- This upright carries the arm of a screw clamp that holds wood down on a mitre saw's table.
- It stands in a reamed 14 mm socket, 30 mm deep, with its lower end on the saw's base. It must lift out by hand and fit a second, equal socket.
- An M6 wing screw enters the socket from the side, 10 mm above the post's lower end, and has to keep the post from pulling out.
- The arm has a 14 mm bore and is 22 mm high. It slides on the post, and its underside must be able to stand 130 mm above the base.
- Worst load: the clamp screw, turned hard by hand, pushes the arm up with 1,500 N, 73 mm from the post's axis.
- Dry, dusty workshop. 4,000 a year.

Bending at the socket's mouth decides the material. 1,500 N at 73 mm is 110 N m, and a 13.9 mm round has a section modulus of 264 mm³, so the stress is 415 MPa. Structural steel with a yield of 355 MPa would bend. The bore fixes the diameter, so I change the steel: 42CrMo4 bar, bought hardened and tempered, which yields above 650 MPa. It is turned in that state and blackened.

The 13.9 mm diameter leaves 0.1 mm in the socket and in the arm, so the post lifts out and the arm slides.

A groove 7 mm wide and 1 mm deep, centred 10 mm from the lower end, takes the wing screw's tip with 0.5 mm to spare above and below. Its edge stops the post from rising. It lies inside the socket, below the most heavily bent section.

The length is 168 mm, which leaves 16 mm of post above the arm at its required height. Both ends have 1 mm chamfers to find the bores.

The part in CadQuery (millimetres):

```python
"""Clamp post."""

import cadquery as cq

TOP = 100
POST_D = 14
POST_TOP = 268
POST_SCREW_Z = 110

POST_GROOVE = 11.9, POST_SCREW_Z - TOP - 3.5, POST_SCREW_Z - TOP + 3.5  # for the wing screw's tip: diameter, from, to

groove_d, groove_from, groove_to = POST_GROOVE
groove = (
    cq.Workplane("XY", origin=(0, 0, groove_from))
    .circle(POST_D / 2 + 1)
    .circle(groove_d / 2)
    .extrude(groove_to - groove_from)
)

result = (
    cq.Workplane("XY")
    .circle((POST_D - 0.1) / 2)
    .extrude(POST_TOP - TOP)
    .faces("<Z or >Z")
    .edges()
    .chamfer(1)
    .cut(groove)
)
```
